One shaft turns all four sections of a roller brush on a cleaning robot. It must draw out endwise so that worn sections drop free. There are two brushes a machine, 300 shafts a year.

Places from one end of the brush drive:
- Two bearing-mounted pulleys, at 171.5 and 901.5 mm. The second is driven with up to 9.2 N m.
- Four hubs, 64 mm long, with their middles at 32, 311, 665 and 1,138 mm.
- All have hexagon bores, 17.2 mm across flats, with 20.4 mm mouths. Tubes of 20 mm bore lie between them.
- A 28 mm washer at each end must keep the outer hubs on.

Over a gap the brush may carry 490 N: 88 N at each of the first two hubs and 157 N at each of the others. On refitting, hubs may lie 3 mm off centre. Water and grit get in, and the machine is lifted by hand.

Every hub and pulley has a hexagon bore, so a drawn hexagon bar of 17 mm needs no machining along its length. I saw it to 1,170 mm, which ends it flush with the outer hubs.

The worst bending is at the driven pulley, from the outer hub: 157 N × 0.2365 m = 37 N m. On a section modulus of 511 mm³ that is 73 MPa. Torque adds about 10 MPa in shear. Alloy 7075 carries this easily and weighs 0.82 kg, where steel would weigh 2.3 kg. Grease protects it where hubs and pulleys slide on.

Each end tapers over 4.5 mm at 30 degrees, to 11.8 mm across flats. The tip is then 13.6 mm over its corners and enters a 20.4 mm mouth that lies up to 3.4 mm off centre.

An M8 thread, 16 mm deep, in each end takes the screw for the washer. The same screw serves as a handle to turn and draw the shaft.

The model, in CadQuery:

```python
"""Brush shaft, along z. Places on the brush drive are counted from its end at z = 633.5, toward -z."""

import math

import cadquery as cq

PITCH = {3: 0.5, 4: 0.7, 5: 0.8, 6: 1, 8: 1.25, 10: 1.5}
HEX = 17
TRACK_Y = 365
PLATE_T = 5
PLATE_IN = 51
PLATE_OUT = PLATE_IN + PLATE_T
CORE_T = 12
GASKET_SQUEEZED = 0.5
COVER_T = 5
COVER_IN = CORE_T / 2 + GASKET_SQUEEZED
ARM_FACE = COVER_IN + COVER_T
SPACER_L = 10
DISC_T = 8
BRACKET_T = 10
BUSH_FLANGE = 1.5
DISC_OUT = ARM_FACE + SPACER_L + DISC_T
ARM_OFFSET = DISC_OUT + BUSH_FLANGE + BRACKET_T  # from the side plate to the middle of the arm
IDLE_ARM_Y, DRIVE_ARM_Y = -TRACK_Y - PLATE_OUT - ARM_OFFSET, TRACK_Y - PLATE_OUT - ARM_OFFSET
HALF_WIDTH = 725
BRUSH_GAP = 16
SHORT_BRUSH, LONG_BRUSH = HALF_WIDTH + IDLE_ARM_Y - BRUSH_GAP, HALF_WIDTH - DRIVE_ARM_Y - BRUSH_GAP
SECTIONS = [(SHORT_BRUSH, IDLE_ARM_Y + way * (BRUSH_GAP + SHORT_BRUSH / 2)) for way in (-1, 1)]
SECTIONS += [(LONG_BRUSH, DRIVE_ARM_Y + way * (BRUSH_GAP + LONG_BRUSH / 2)) for way in (-1, 1)]
HUB_L = 64
SHAFT_FROM, SHAFT_TO = SECTIONS[0][1] - HUB_L / 2, SECTIONS[-1][1] + HUB_L / 2
SHAFT_NOSE_L, SHAFT_NOSE_ANGLE = 4.5, 30  # the hexagon tapers at each end, and picks up sleeves, hubs and pulleys that lie 3 off centre


def end_tap(body, end, size, depth):
    pitch = PITCH[size]
    core = round(size - pitch + 0.01, 1)
    body = body.faces(end).workplane().hole(core, depth + 3 * pitch)
    return body.faces(end).workplane().hole(size, depth)


def make_brush_shaft():
    corners = HEX / math.cos(math.radians(30))
    shaft = (
        cq.Workplane("XY", origin=(0, 0, SHAFT_NOSE_L - SHAFT_TO))
        .polygon(6, corners)
        .extrude(SHAFT_TO - SHAFT_FROM - 2 * SHAFT_NOSE_L)
    )
    for end in ("<Z", ">Z"):
        shaft = shaft.faces(end).workplane().polygon(6, corners).extrude(SHAFT_NOSE_L, taper=SHAFT_NOSE_ANGLE)
        shaft = end_tap(shaft, end, 8, 16)
    return shaft


result = make_brush_shaft()
```
